A small circuit board on the outer side of an exoskeleton's left foot needs a cover. It sits on a flat upright metal plate. Datum: x from the plate's middle, y up from the footplate, z out from the plate's face.

- Board 38 × 19 mm, centred at (0, 14). Keep 20 mm above the plate clear for board, plugs and wires.
- M3 threads in the plate at (±33, 6.5).
- A 2 mm foam gasket lies on the plate and seals best at 1.2 mm. It has 6 mm holes at the screws. The squeeze must not depend on how hard the screws are tightened.
- A lead enters from above through a rubber grommet at x = 25, z = 5, with a 5 mm neck for a 1.5 mm wall. It is already on the lead.
- The ankle's cover sweeps down to y = 29.
- Expect knocks from crutches, and wiping.
- 60 a year.

The gasket's squeeze should come from the shape, so the case stands on two feet. They are 5.8 mm across and 1.2 mm long, pass through the gasket's holes and meet the metal. The rim stands level with the top of the feet, so it presses the foam from 2 mm to 1.2 mm, and no further while the feet keep their length. Columns 8 mm across carry the screw force from roof to feet, past the thin walls. The feet keep their length only up to a limit: each bears on 17 mm², and sintered PA12 yields at about 48 MPa, or 830 N, which an M3 screw reaches at about 0.5 N m. The 1 N m that a steel screw would take crushes the feet and the foam with them, so as drawn the squeeze still depends on the tightening, and that need is missed. Each column must be bored to 5 mm and have a steel sleeve glued in, 5 mm across, 3.4 mm in the bore and 23.5 mm long. Flush with the roof, it stands 1.2 mm out of the rim in place of the plastic foot, and bears the 1,700 N of a screw at 1 N m with 160 MPa. Until then, tighten the screws to 0.3 N m.

The box is 76 mm wide and runs from y = 0.3 to 27, which leaves 2 mm below the ankle's cover. Walls are 1.5 mm to suit the grommet. The roof is 2.5 mm against knocks, with its outer edge chamfered 2 mm, and leaves 21 mm inside.

The lead's opening is a 5 mm slot that is open at the rim, so the case slides down over the grommet with the lead in place. Sintered PA12 makes columns, feet and slot in one piece without a mould.

The part in CadQuery (millimetres):

```python
"""Left sensor case.

The origin lies on the ankle's hinge axis, not at the brief's datum: the footplate's top (the brief's y = 0) is at y = -95 here, and the plate's face (its z = 0) at z = 26.5.
"""

import cadquery as cq


def pairs(*points):
    """Each point and its image across the centre line."""
    return [(side * x, y) for x, y in points for side in (1, -1)]


ANKLE = 102
CLEAR = {3: 3.4, 4: 4.5, 5: 5.5, 6: 6.6}
PAN_T = 1.5
LEAD_BORE = dict(hip=4, knee=3)  # bore of the grommet on each lead, by the joint that the lead comes from; the foot's comes from the knee, and the neck is 2 wider
GASKET_T = 2
GASKET_NIP = 0.8
SOLE_T = 3
FOOTPLATE_T = 4
FOOT_BASE = SOLE_T + FOOTPLATE_T - ANKLE
STIRRUP_Z1 = 26.5
SENSOR_CASE_SCREWS = pairs((33, FOOT_BASE + 6.5))
SENSOR_CASE_TOP = 50
SENSOR_CASE_Y = FOOT_BASE + 27
SENSOR_PORT = (25, 31.5)
SENSOR_CASE = (-38, 38, FOOT_BASE + 0.3, SENSOR_CASE_Y, 4)  # x0, x1, y0, y1, corner radius


def slab(box, z0, z1, inset=0):
    x0, x1, y0, y1, r = box
    return (
        cq.Workplane("XY", origin=((x0 + x1) / 2, (y0 + y1) / 2, z0))
        .rect(x1 - x0 - 2 * inset, y1 - y0 - 2 * inset)
        .extrude(z1 - z0)
        .edges("|Z")
        .fillet(r - inset)
    )


def boss(d, z0, z1, points):
    return cq.Workplane("XY", origin=(0, 0, z0)).pushPoints(points).circle(d / 2).extrude(z1 - z0)


edge, (x, z) = STIRRUP_Z1 + GASKET_T - GASKET_NIP, SENSOR_PORT

# slides over the lead's grommet
neck = LEAD_BORE["knee"] + 2
port = (
    cq.Workplane("XZ", origin=(0, SENSOR_CASE_Y, 0))
    .center(x, STIRRUP_Z1)
    .slot2D(2 * (z - STIRRUP_Z1) + neck, neck, 90)
    .extrude(PAN_T)
)

case = (
    slab(SENSOR_CASE, edge, SENSOR_CASE_TOP)
    .faces(">Z")
    .edges()
    .chamfer(2)
    .cut(slab(SENSOR_CASE, edge, SENSOR_CASE_TOP - 2.5, inset=PAN_T))
    .union(boss(8, edge, SENSOR_CASE_TOP - 2, SENSOR_CASE_SCREWS))
    .union(boss(5.8, STIRRUP_Z1, edge, SENSOR_CASE_SCREWS))
    .cut(boss(CLEAR[3], STIRRUP_Z1, SENSOR_CASE_TOP, SENSOR_CASE_SCREWS))
    .cut(port)
)

result = case
```
